Ten pieces a year are needed to hold one end each of a soft tubular graft, turn it, and pass medium into its bore without trapping air. The datum is the face toward the graft, outward positive. The graft is 60 mm long and 23.6 mm in bore, and its end lies 8 mm inward of the datum. Two M6 tie rods pass through at 23 mm either side of the axis, their shoulders bearing on the datum face. The shaft's shoulder meets the part at +31 mm; its nose is an 18.6 mm hexagon, 9.7 mm long, then a 16.65 mm tip with an O-ring, 16.5 mm deep in all. A saddle of 13.5 mm radius lies below at +17 to +27 mm, and the bath's floor is 38 mm below the axis. It works in medium at 37 °C, is steamed at 121 °C, and takes up to 1.9 N·m.

Disc, hub and spigot are one piece of acetal, so no threaded joint lies open to the graft's bore. It is turned in two chuckings, then the hexagon socket is milled and the holes are drilled.

The disc is 66 mm across, 5 mm clear of the floor, and 6.5 mm thick. The 26 mm hub leaves 2.4 mm of wall at the socket's corners, which are rounded to 2.5 mm as the cutter leaves them. The socket is 19 mm across flats; behind it a tapered lead-in guides the O-ring into a 16.8 mm bore.

The 24 mm spigot stretches the graft slightly, and a groove 3 mm wide takes its tie. Beyond the graft's seat the spigot narrows to a cone. The 5.2 mm fluid bore ends blind there and opens sideways through one 3 mm hole close to the graft's wall. Once a turn that hole is at the top, where air collects.

The part in build123d (millimetres):

```python
"""Cage end."""

import math
from build123d import *

DISC_D = 66
DISC_T = 6.5
DISC_EDGE = 1.5
COLLAR_D, COLLAR_L, HUB_D, HUB_L = 28, 15, 26, 31
HEX_CORNER, HEX_EDGE = 2.5, 0.5  # corner radius and lead-in of the hexagons that carry the torque
SOCKET_AF, SOCKET_DEEP, GLAND_D, GLAND_DEEP = 19, 10, 16.8, 17  # hexagon socket for a shaft's nose; the free O-ring passes its flats 0.8 clear, into the round bore behind
ROD_R = 23
ROD_HOLE = 6.2
CAGE_BORE, CAGE_BORE_DEEP, OPENING_D, OPENING_AT = 5.2, 34, 3, 20
SPIGOT_D, SPIGOT_SEAT, SPIGOT_L, SPIGOT_NOSE = 24, 16, 25.5, (21.5, 18)  # one piece with the disc, so that no thread lies open to the lumen
TIE_AT = 11.5
TIE_GROOVE = (23, 3)
DOWN = (Align.CENTER, Align.CENTER, Align.MAX)


def half_section(*points):
    """A closed outline of (radius, z) points, to revolve about z."""
    with BuildSketch(Plane.XZ) as section:
        with BuildLine():
            Polyline(*points, close=True)
        make_face()
    return section.sketch


def groove_section(floor, width, z):
    """An outside groove, by its floor's diameter, to revolve about z."""
    return half_section((floor / 2, z - width / 2), (floor, z - width / 2), (floor, z + width / 2), (floor / 2, z + width / 2))


def drive_hexagon(across_flats, z=0):
    """A hexagon with round corners, as an end mill leaves it."""
    with BuildSketch(Plane.XY.offset(z)) as outline:
        RegularPolygon(across_flats / 2, 6, major_radius=False)
        fillet(outline.vertices(), HEX_CORNER)
    return outline.sketch


CAGE_HUB = [(HUB_D / 2 - 0.5, HUB_L), (HUB_D / 2, HUB_L - 0.5), (HUB_D / 2, COLLAR_L), (COLLAR_D / 2 - 0.5, COLLAR_L), (COLLAR_D / 2, COLLAR_L - 0.5), (COLLAR_D / 2, DISC_T)]
CAGE_GLAND = [(GLAND_D / 2 + 0.6, HUB_L - SOCKET_DEEP), (GLAND_D / 2, HUB_L - SOCKET_DEEP - 1.6), (GLAND_D / 2, HUB_L - GLAND_DEEP)]
CONE_FROM, CONE_TO = SPIGOT_SEAT + 2, SPIGOT_L - 0.5
SPIGOT_BODY = [(SPIGOT_D / 2, 0), (SPIGOT_D / 2, -SPIGOT_SEAT), (SPIGOT_NOSE[0] / 2, -CONE_FROM), (SPIGOT_NOSE[1] / 2, -CONE_TO), (SPIGOT_NOSE[1] / 2 - 0.5, -SPIGOT_L)]
CONE_TAPER = (SPIGOT_NOSE[0] - SPIGOT_NOSE[1]) / 2 / (CONE_TO - CONE_FROM)
OPENING_R = SPIGOT_NOSE[0] / 2 - CONE_TAPER * (OPENING_AT - CONE_FROM)
OPENING, OPENING_DEEP = Plane((OPENING_R, 0, -OPENING_AT), z_dir=(1, 0, -CONE_TAPER)), OPENING_R * math.hypot(1, CONE_TAPER)

with BuildPart() as end:
    revolve(half_section(*CAGE_HUB, (DISC_D / 2, DISC_T), (DISC_D / 2, 0), *SPIGOT_BODY, (0, -SPIGOT_L), (0, HUB_L)), Axis.Z)
    fillet(end.edges().filter_by(GeomType.CIRCLE).group_by(SortBy.RADIUS)[-1], DISC_EDGE)
    revolve(groove_section(*TIE_GROOVE, -TIE_AT), Axis.Z, mode=Mode.SUBTRACT)
    extrude(drive_hexagon(SOCKET_AF, HUB_L), amount=-SOCKET_DEEP, mode=Mode.SUBTRACT)
    chamfer(end.faces().sort_by(Axis.Z)[-1].inner_wires()[0].edges(), HEX_EDGE)
    revolve(half_section((0, HUB_L - SOCKET_DEEP), *CAGE_GLAND, (0, HUB_L - GLAND_DEEP)), Axis.Z, mode=Mode.SUBTRACT)
    with Locations((0, 0, HUB_L - GLAND_DEEP)):
        Cylinder(CAGE_BORE / 2, CAGE_BORE_DEEP, align=DOWN, mode=Mode.SUBTRACT)
    with Locations(OPENING):
        Cylinder(OPENING_D / 2, 2 * OPENING_DEEP, mode=Mode.SUBTRACT)
    with GridLocations(2 * ROD_R, 0, 2, 1):
        Hole(ROD_HOLE / 2)

result = end.part
```
